In a lawn robot the cutter motor moves up and down to set the cut. This part holds it, and keeps it dry inside a wet well.

- Datum: motor axis; z 0 is the top of the blade guard, which is screwed on from below by the motor's own screws. y points rearward. Mid travel.
- Motor: 52 × 62, face at z 3, pilot 22 × 2, four M4 on radius 18 at 45°, sealed by an O-ring 44 × 2.
- Rubber bellows: neck grips 66 mm from z 0 to 2; its lip is clamped under the foot, from radius 28.5 outward.
- Chassis roof: a 71 mm hole, z 55 to 58. Everything above it is dry. Six screw heads on radius 45.5 stand on it, up to z 60.4. Except under the ramp, the roof and the well's wall end within radius 56; beyond them the dry side reaches down to the rods' feet, whose tops are at z 37.8.
- Two 8 mm rods at ±64/−20; travel 20 mm each way.
- Lift: a ramp wall, radius 18 to 22 about 0/−62, carries the part at 0/−42, z 85.8, sloping 21°. Total load 12 N.
- Motor lead, 5 mm, leaves rearward into the dry side.
- It must sink by its own weight.
- 30,000 a year.

At the lowest setting the motor sits below the roof's hole, so the part is a deep cup: 66 mm across at the foot and 98 high, in 3 mm glass-filled PP. The lead leaves through a notch whose floor is at z 78. Lowered by 20 mm, that is level with the top of the roof, so the lead never rubs in the hole.

Sinking freely depends on the guides. When the ramp drops away, the weight hangs 20 mm behind the rods, and the sleeves are 40 mm long. Side forces then add up to 2 × 20 / 40 = 1 times the weight, which would hold the part up only at a friction near 1. The sleeves are drilled to 8.3 after moulding, so that they run parallel. A plate and two ribs tie each to the cup.

A rib with a rounded 4 mm lower edge reaches forward and rides on the ramp. In the floor a groove 1.5 mm deep squeezes the 2 mm O-ring by a quarter. The motor has 4 mm of air round it.

CAD program (build123d, mm):

```python
"""Motor carrier. The origin is on the motor's axis, but z counts from the ground: the top of the blade guard, z 0 in the brief, is at 70 here."""

import math
from build123d import *

WALL = 3  # the cup's wall and floor, and the plates
DRAFT = 1.5
RIB, RIB_DRAFT = 1.6, 0.6
SHUT_OFF = 3.5  # the lean of a notch's edge, where a mould's halves slide shut
DISC_Y = -170
CUT = 40
CUTTER_MOTOR = (52, 62, 22, 18)  # diameter, length, pilot, radius of its four M4 holes
MOTOR_SEAL, SEAL_GROOVE = (44, 2), (2.6, 1.5)  # bore and cord of the O-ring under the motor; width and depth
CARRIER, CARRIER_FOOT, CARRIER_TOP, LEAD_NOTCH = 66, CUT + 30, 168, 148
GUIDES, GUIDE, GUIDE_BORE, GUIDE_SLEEVE = [(-64, -190), (64, -190)], (8, 100), 8.3, 40
KNOB_Y = -232
CAM = (18, 22)
FOLLOWER = 4
FOLLOWER_Z = 158


def lean(height, angle=DRAFT):
    return abs(height) * math.tan(math.radians(angle))


def polar(r, angle):
    return r * math.cos(math.radians(angle)), r * math.sin(math.radians(angle))


def outline(points, radius=0, grow=0):
    """A face through the points, with rounded corners."""
    face = Face(Wire.make_polygon(points))
    face = face if face.normal_at().Z > 0 else -face
    if grow:
        face = Face(face.outer_wire().offset_2d(grow, kind=Kind.INTERSECTION))
    return face.fillet_2d(radius, face.vertices()) if radius else face


def panel(x0, x1, y0, y1, radius=0):
    return outline([(x0, y0), (x1, y0), (x1, y1), (x0, y1)], radius)


def bar(a, b, width):
    """A strip from a to b."""
    a, b = Vector(a), Vector(b)
    n = (b - a).normalized().cross(Vector(0, 0, width / 2))
    return outline([a + n, b + n, b - n, a - n])


def block(x0, x1, y0, y1, z0, z1):
    return Solid.make_box(x1 - x0, y1 - y0, z1 - z0, Plane((x0, y0, z0)))


def drafted(face, root, tip, angle=DRAFT):
    """The face, lying at height root, drawn out to height tip; it narrows on the way."""
    face, way = face if face.normal_at().Z > 0 else -face, (0, 0, abs(tip - root))
    prism = Solid.extrude_taper(face, way, angle) if angle else Solid.extrude(face, way)
    return Pos(0, 0, root) * (prism if (prism.center().Z > 0) == (tip > root) else prism.mirror(Plane.XY))


def studs(places, root, tip, d, angle=RIB_DRAFT):
    """Round bosses or core pins from height root to height tip, d across at the tip."""
    planes = [Plane((p[0], p[1], root), z_dir=(0, 0, tip - root)) for p in places]
    if not angle:
        return [Solid.make_cylinder(d / 2, abs(tip - root), plane) for plane in planes]
    return [Solid.make_cone(d / 2 + lean(tip - root, angle), d / 2, abs(tip - root), plane) for plane in planes]


def holes(places, mouth, floor, d):
    return studs(places, mouth, floor, d, 0)


def rod(a, b, d):
    way = Vector(b) - Vector(a)
    return Solid.make_cylinder(d / 2, way.length, Plane(a, z_dir=way))


def ribs(lines, root, tip, width=RIB):
    """Ribs along the lines, width thick at the tip."""
    return [drafted(bar(a, b, width + 2 * lean(tip - root, RIB_DRAFT)), root, tip, RIB_DRAFT) for a, b in lines]


def turned(profile):
    """The outline (r, z) turned about z."""
    return Solid.revolve(Face(Wire.make_polygon([(r, 0, z) for r, z in profile])), 360, Axis.Z)


def cutter_holes():
    return [polar(CUTTER_MOTOR[3], 45 + 90 * k) for k in range(4)]


def carrier_body(inset=0):
    return studs([(0, 0)], CARRIER_TOP + inset, CARRIER_FOOT + inset, CARRIER - 2 * inset)[0]


def lead_notch():
    return drafted(panel(-6, 6, CARRIER / 2 - 8, CARRIER / 2 + 6), CARRIER_TOP, LEAD_NOTCH, SHUT_OFF)


guides, nose = [(x, y - DISC_Y) for x, y in GUIDES], KNOB_Y - DISC_Y + CAM[0] - 2
with BuildPart() as carrier:
    add([carrier_body(), *studs(guides, CARRIER_TOP, CARRIER_TOP - GUIDE_SLEEVE, GUIDE[0] + 5.5)])
    for x, y in guides:
        roots = [(x * 0.52, 6), (x * 0.26, -27)]
        add([drafted(outline([(x, y + 3), (x, y - 3), roots[1], roots[0]]), CARRIER_TOP, CARRIER_TOP - WALL), *ribs([((x, y), root) for root in roots], CARRIER_TOP, CARRIER_TOP - 17, 2.2)])
    add([*ribs([((0, -CARRIER / 2 + 1), (0, nose))], CARRIER_TOP, FOLLOWER_Z, FOLLOWER), rod((0, -CARRIER / 2 + 1, FOLLOWER_Z), (0, nose + 0.1, FOLLOWER_Z), FOLLOWER)])
    x, y = guides[1]
    add(block(x, x + GUIDE[0], y - 3.5, y + 3.5, CARRIER_TOP - WALL, CARRIER_TOP))  # a tab takes the gate
    add([carrier_body(WALL), lead_notch()], mode=Mode.SUBTRACT)
    add([*holes(guides, CARRIER_TOP, CARRIER_TOP - GUIDE_SLEEVE, GUIDE_BORE), *studs(guides, CARRIER_TOP - GUIDE_SLEEVE, CARRIER_TOP - GUIDE_SLEEVE + 0.8, GUIDE[0], 45)], mode=Mode.SUBTRACT)
    add([*holes([(0, 0)], CARRIER_FOOT, CARRIER_FOOT + WALL, CUTTER_MOTOR[2] + 0.15), *holes(cutter_holes(), CARRIER_FOOT, CARRIER_FOOT + WALL, 4.5)], mode=Mode.SUBTRACT)
    (wide, deep), r, seat = SEAL_GROOVE, sum(MOTOR_SEAL) / 2, CARRIER_FOOT + WALL
    add(turned([(r - wide / 2, seat), (r + wide / 2, seat), (r + wide / 2, seat - deep), (r - wide / 2, seat - deep)]), mode=Mode.SUBTRACT)

result = carrier.part
```
